- Shows a servo motor's ratings, once on its side and once on top, so that one stays readable in a cramped machine.
- Surface: flat, painted aluminium panels, 69 mm wide between cooling grooves.
- Length free on the side panel: 89 mm, from the housing's front end to another label.
- The panel can reach 100 °C and is hosed and wiped with oily cloths.
- Must stay on for the motor's life and leave no edge that a cloth can catch.
- 6,000 a year, two for each motor.

Polyester film withstands the heat, water and oil that would spoil paper, and adhesive avoids drilling the housing. At 0.2 mm thick it lies flat and offers a cloth almost no edge.

The label is 73 x 31 mm, with its long side along the motor. That leaves 16 mm of the free length on the side panel, and it covers less than half the panel's width, so it can be placed by hand without reaching the grooves.

Square corners are the first to lift, so they are rounded to 2 mm. The same label serves both places. A steel-rule die cuts the outline from adhesive sheet.

The model, in CadQuery:

```python
"""Rating label."""

import cadquery as cq

LABEL_L, LABEL_W, LABEL_R, LABEL_T = 73, 31, 2, 0.2

label = (
    cq.Workplane("XY")
    .rect(LABEL_L, LABEL_W)
    .extrude(LABEL_T)
    .edges("|Z")
    .fillet(LABEL_R)
)

result = label
```
